The belt drive on one side of a welding robot's forearm needs a cover against spatter, dust and knocks, 400 a year. Take the wrist axis on the forearm's flat side face as datum, x toward the elbow and z up: M4 threads lie at (−32, ±35), (152, 57), (152, −34), (308, −37), (309, 73), (446, 44) and (428, −46), and two 41 mm pulleys at (0, 0) and (209.5, 14) stand 16 mm proud of the face. Round the wrist axis an 84 mm reducer flange lies flush in the face; its eight M3 screw heads stand 3 mm proud on a 77 mm circle. The cover should continue the forearm's curved outline, which is a half round of 55 mm radius at the wrist and runs back about 465 mm between z = −60 and 83, and may stand out by 30 mm at most.

Hot spatter rules out a plain plastic shell, and the doubly curved outline would need a press tool in sheet. At 400 a year a thin sand casting in A356 is the sensible way.

The outer wall is 4.5 mm, thinning to a little over 3 mm along its curved edges, and the cover stands 25 mm out, which leaves 4.5 mm over the pulleys. Below a crease the outer face slopes inward, and there the gap is still more than 2 mm. The rim is milled flat and bedded on liquid gasket. The sides are 8 to 14 mm thick, and the last 48 mm toward the elbow is solid, up to 24 mm thick; the foundry must feed that end, or it shrinks porous.

Each M4 head sits in a notch only 8 mm above the rim, so the screws stay short and nothing sticks out. The notches open toward the nearest edge, where the cutter can run out. Inside, each notch keeps a 4.5 mm wall round it, so none breaks through into the belt room. These round walls stand 17 mm deep in the sand, and with straight sides they would drag along all of it and tear it as the pattern is drawn. So they have 2 degrees of draft, like the sides of the room, and grow to 5.1 mm at the roof; the short screw bosses between them and the rim have the same. Three low ribs cross the outside near the elbow.

The part in build123d (millimetres):

```python
"""Near cover. The wrist axis is at x = -730, z = 0 and the forearm's side face at y = -62; the cover stands out toward -y."""

import math
from functools import cache
from typing import NamedTuple
from build123d import *

CLEARANCE = {3: 3.4, 4: 4.5, 5: 5.5, 6: 6.6, 8: 9, 10: 11, 12: 13.5, 16: 18}
STOCK = 3
DRAFT = 1.5
LEAD = 0.8


class Holes(NamedTuple):
    way: str
    level: float
    places: list
    d: float
    depth: float
    tap: int = 0
    thread: float = 0
    sink: tuple = ()
    reamed: bool = False


class Seat(NamedTuple):
    way: str
    level: float
    centre: tuple
    d: float
    depth: float
    lead: float = LEAD


class Flat(NamedTuple):
    way: str
    level: float
    centre: tuple
    size: tuple
    height: float = 2 * STOCK
    corner: float = 0
    turn: float = 0


def clear(way, level, places, m, depth, sink=()):
    return Holes(way, level, places, CLEARANCE[m], depth, sink=sink)


def polar(r, angle, centre=(0, 0)):
    return centre[0] + r * math.cos(math.radians(angle)), centre[1] + r * math.sin(math.radians(angle))


def grid(w, h, centre=(0, 0)):
    return [(centre[0] + i * w / 2, centre[1] + j * h / 2) for i, j in ((1, 1), (-1, 1), (-1, -1), (1, -1))]


def slanted(along, across, angle, origin=(0, 0)):
    """A place along and across a line that leaves origin at angle."""
    return polar(across, angle + 90, polar(along, angle, origin))


FOREARM_ROWS = [(x, z0, z1, -w, w, f, crown) for x, z0, z1, w, f, crown in (
    (-730, -55, 55, 87, 0.85, 0), (-680, -50, 57, 87, 0.85, 3), (-600, -43, 63, 87, 0.85, 10), (-520, -39, 71, 87, 0.85, 16),
    (-455, -42, 78, 87, 0.85, 18), (-378, -50, 83, 87, 0.85, 17), (-325, -56, 81, 87, 0.82, 16), (-300, -58, 75, 85, 0.74, 20),
    (-282, -59, 70, 76, 0.52, 26), (-266, -61, 68, 63, 0.26, 22), (-254, -63, 67, 59, 0.12, 12))]
SIDE_Y = 62
COVER_ROOM = [(-773, -43, 41), (-690, -41, 200), (-520, -26, 600), (-312, -43, 14), (-312, 64, 14), (-385, 70, 250), (-520, 57, 900),
              (-690, 44, 300), (-773, 43, 41)]
COVER_Y, COVER_WALL = 87, 4.5
CREASE, CREASE_FALL = [(-795, -2), (-650, 9), (-552, 17), (-505, 9), (-469, -9), (-427, -38), (-405, -60)], 0.1
COVER_RIBS, COVER_RIB_W = [((-433, 48), (-365, -27)), ((-402, 42), (-334, -27)), ((-367, 33), (-311, -29))], 9
COVER_PLACES = [(-762, 35), (-762, -35), (-578, 57), (-578, -34), (-422, -37), (-421, 73), (-284, 44), (-302, -46)]
COVER_SEAT_Y, COVER_NOTCH, NOTCH_RUN, COVER_BOSS = 70, 8.6, 16, 10
SIDES = ("-Y", -1), ("+Y", 1)
SIDE_FACES = [Flat(way, side * SIDE_Y, (-527, 14), (532, 150)) for way, side in SIDES]
WAYS = {"+X": Vector(1, 0, 0), "-X": Vector(-1, 0, 0), "+Y": Vector(0, 1, 0), "-Y": Vector(0, -1, 0), "+Z": Vector(0, 0, 1), "-Z": Vector(0, 0, -1)}
UP = (Align.CENTER, Align.CENTER, Align.MIN)


def spot(way, level, place):
    u, v = place
    return Vector({"X": (level, u, v), "Y": (u, level, v), "Z": (u, v, level)}[way[-1]])


def facing(way, level, place=(0, 0), clock=0):
    """The place on a face whose z looks along way; clock turns its x from the first of the face's coordinates to the second."""
    return Plane(spot(way, level, place), spot(way, 0, polar(1, clock)), WAYS[way]).location


def outline(corners, to_space, inset=0):
    """A closed outline through corners (u, v) or (u, v, radius), moved in by inset."""
    points = [complex(*c[:2]) for c in corners]
    sense = math.copysign(1, sum((a.conjugate() * b).imag for a, b in zip(points, points[1:] + points[:1])))
    runs = []
    for k, corner in enumerate(corners):
        a, b = points[k] - points[k - 1], points[(k + 1) % len(points)] - points[k]
        a, b = a / abs(a), b / abs(b)
        turn = math.atan2((b / a).imag, (b / a).real)
        tip = points[k] + inset * sense * 1j * (a + b) / (1 + math.cos(turn))
        r = max(corner[2] - inset * sense * math.copysign(1, turn), 0.5) if len(corner) > 2 else 0
        reach = r * math.tan(abs(turn) / 2)
        crest = tip + (b - a) / abs(b - a) * r * (1 / math.cos(turn / 2) - 1) if r else tip
        runs.append([to_space((p.real, p.imag)) for p in (tip - a * reach, crest, tip + b * reach)])
    edges = []
    for before, run in zip(runs[-1:] + runs, runs):
        if (run[0] - before[2]).length > 1e-6:
            edges.append(Edge.make_line(before[2], run[0]))
        if (run[2] - run[0]).length > 1e-6:
            edges.append(Edge.make_three_point_arc(*run))
    return Face(Wire(edges))


def sketch(way, level, corners, inset=0):
    return outline(corners, lambda place: spot(way, level, place), inset)


def oblong(size, centre=(0, 0), corner=0, turn=0):
    places = [slanted(*p, turn, centre) for p in grid(*size)] if turn else grid(*size, centre)
    return [(*p, corner) if corner else p for p in places]


def prism(way, level, corners, height, mode=Mode.ADD, taper=0, inset=0):
    face = sketch(way, level, corners, inset)
    face = face if face.normal_at().dot(WAYS[way]) > 0 else -face
    return extrude(face, height, taper=taper, mode=mode)


def barrel(way, level, places, d, height, mode=Mode.ADD, taper=0):
    """Round bodies, d across at level; taper: the degrees by which they widen along way."""
    with Locations(*(facing(way, level, place) for place in places)):
        if taper:
            Cone(d / 2, d / 2 + height * math.tan(math.radians(taper)), height, align=UP, mode=mode)
        else:
            Cylinder(d / 2, height, align=UP, mode=mode)


def machine(*features):
    """Cuts flats, seats and holes."""
    for f in features:
        if isinstance(f, Flat):
            prism(f.way, f.level, oblong(f.size, f.centre, f.corner, f.turn), f.height, Mode.SUBTRACT)
            continue
        if isinstance(f, Seat):
            r, places = f.d / 2, [f.centre]
            shape = [(0, 0.5), (r + f.lead, 0.5), *([(r + f.lead, 0), (r, -f.lead)] if f.lead else []), (r, -f.depth), (0, -f.depth)]
        else:
            places, top = f.places, -f.sink[1] if f.sink else 0
            steps = [*([(f.sink[0], 8, top)] if f.sink else []), *([(f.tap, top, -f.thread)] if f.tap else [])]
            if not f.tap or f.depth > f.thread:
                steps.append((f.d, -f.thread or top, -f.depth))
            shape = [(0, steps[0][1]), *((d / 2, z) for d, *ends in steps for z in ends), (0, steps[-1][2])]
        cutter = Solid.revolve(outline(shape, lambda p: Vector(p[0], 0, p[1])), 360, Axis.Z)
        with Locations(*(facing(f.way, f.level, place) for place in places)):
            add(cutter, mode=Mode.SUBTRACT)


def quarters(axis, row, lean):
    """The four curves of a row's section; both sides lean in from y = 0 by the draft."""
    level, u0, u1, y0, y1, full, crown = row
    a, b, c = 0.331 + 0.669 * full, 0.866 + 0.134 * full, 0.631 + 0.369 * full
    poles = [(1, 0), (1, a), (b, c), (c, b), (a, 1), (0, 1)]
    curves = []
    for u, y, step in ((u1, y1, 1), (u0, y1, -1), (u0, y0, 1), (u1, y0, -1)):
        points = [(crown + p * (u - crown - math.copysign(lean * q * abs(y), u - crown)), q * y) for p, q in poles[::step]]
        curves.append(Edge.make_bezier(*(Vector(level, v, w) if axis == "X" else Vector(w, v, level) for w, v in points)))
    return curves


def even(rows, count):
    """Rows at even steps, on curves that pass through the given ones and never overshoot them."""
    steps = [math.hypot(b[0] - a[0], max(abs(v - u) for u, v in zip(a[1:5], b[1:5])), 60 * (b[5] - a[5])) for a, b in zip(rows, rows[1:])]
    rates = [[(v - u) / h for u, v in zip(a, b)] for a, b, h in zip(rows, rows[1:], steps)]
    slopes = [rates[0], *([2 * p * q / (p + q) if p * q > 0 else 0 for p, q in zip(a, b)] for a, b in zip(rates, rates[1:])), rates[-1]]
    for i in range(count):
        s, k = i * sum(steps) / (count - 1), 0
        while k < len(steps) - 1 and s > steps[k]:
            s, k = s - steps[k], k + 1
        t, h = s / steps[k], steps[k]
        yield [(1 + 2 * t) * (1 - t) ** 2 * a + t * (1 - t) ** 2 * h * p + t * t * (3 - 2 * t) * b + t * t * (t - 1) * h * q
               for a, b, p, q in zip(rows[k], rows[k + 1], slopes[k], slopes[k + 1])]


def body(axis, rows, angle=1.2, count=16, nose=0):
    """A smooth solid through rows; nose closes the first row with a half turn about y, toward that side."""
    lean = math.tan(math.radians(angle))
    solid = Solid.make_loft([Wire(quarters(axis, row, lean)) for row in even(rows, count)])
    if not nose:
        return solid
    first, *_, last = quarters(axis, rows[0], lean)
    half = Face(Wire([last, first, Edge.make_line(first @ 1, last @ 0)]))
    return solid.fuse(Solid.revolve(half, 180, Axis((rows[0][0], 0, 0), (0, nose, 0))))


def slab(corners, y, near, far, radii=(0, 0), inset=0, angle=DRAFT):
    """An outline drawn from the parting at y to both sides, with draft and rounded edges."""
    halves = []
    for way, reach, radius in zip(("-Y", "+Y"), (near, far), radii):
        with BuildPart() as half:
            prism(way, y, corners, reach, inset=inset)
            if angle:
                draft([f for f in half.faces() if abs(f.normal_at().Y) < 0.5], Plane(facing(way, y)), angle)
            if radius:
                fillet(half.faces().sort_by(Axis((0, 0, 0), WAYS[way]))[-1].edges(), radius)
        halves.append(half.part)
    return halves[0] + halves[1]


@cache
def forearm_form():
    """The forearm with both covers on."""
    return body("X", FOREARM_ROWS, 1.1, 34, -1)


def facet(y):
    """All that lies outside the sloping face below the cover's crease."""
    crease = Edge.make_spline([Vector(x, y, z) for x, z in CREASE])
    corner = Vector(CREASE[0][0], y, CREASE[-1][1])
    face = Face(Wire([crease, Edge.make_line(crease @ 1, corner), Edge.make_line(corner, crease @ 0)]))
    return Solid.extrude(face, Vector(0, 90 * CREASE_FALL, -90))


@cache
def cover_room():
    with BuildPart() as part:
        add(slab(COVER_ROOM, 2 * STOCK - SIDE_Y, COVER_Y - COVER_WALL - SIDE_Y + 2 * STOCK, 1, (7, 0), -0.3, 2))
        add(facet(COVER_WALL - COVER_Y - 0.3), mode=Mode.SUBTRACT)
        # The bosses and walls round the screws have the same draft as the sides of the room
        barrel("-Y", 2 * STOCK + 2 - SIDE_Y, COVER_PLACES, COVER_BOSS, 40, Mode.SUBTRACT, 2)
        # A full wall round each screw's notch; it ends short of the rim, clear of the reducer's flange at the wrist
        barrel("-Y", COVER_WALL - COVER_SEAT_Y, COVER_PLACES, COVER_NOTCH + 2 * COVER_WALL, 40, Mode.SUBTRACT, 2)
    return part.part


@cache
def cover_skin():
    """The near cover, with stock on its rim."""
    with BuildPart() as part:
        add(forearm_form())
        prism("-Y", 2 - SIDE_Y, oblong((560, 200), (-520, 0)), 40, Mode.INTERSECT)
        add(facet(-COVER_Y - 0.3), mode=Mode.SUBTRACT)
        for a, b in COVER_RIBS:
            with BuildSketch(facing("-Y", 3 - COVER_Y)):
                SlotArc(Edge.make_line(a, b), COVER_RIB_W)
            extrude(amount=4, taper=30)
    return part.part


def cover_holes(way, side):
    return clear(way, side * COVER_SEAT_Y, COVER_PLACES, 4, COVER_SEAT_Y - SIDE_Y)


def cover_notches(way, side):
    """Each screw head lies in a notch that opens to the nearest edge."""
    runs = [(NOTCH_RUN, 0) if x > -290 else (0, math.copysign(NOTCH_RUN, z)) for x, z in COVER_PLACES]
    return [Flat(way, side * COVER_SEAT_Y, (x + dx / 2, z + dz / 2), (COVER_NOTCH + abs(dx), COVER_NOTCH + abs(dz)), 18, COVER_NOTCH / 2)
            for (x, z), (dx, dz) in zip(COVER_PLACES, runs)]


def cover_rim(way, side):
    return SIDE_FACES[side < 0]._replace(level=side * SIDE_Y, size=(560, 150))


@cache
def make_near_cover():
    with BuildPart() as part:
        add(cover_skin())
        add(cover_room(), mode=Mode.SUBTRACT)
        machine(cover_rim(*SIDES[0]), *cover_notches(*SIDES[0]), cover_holes(*SIDES[0]))
    return part.part


result = make_near_cover()
```
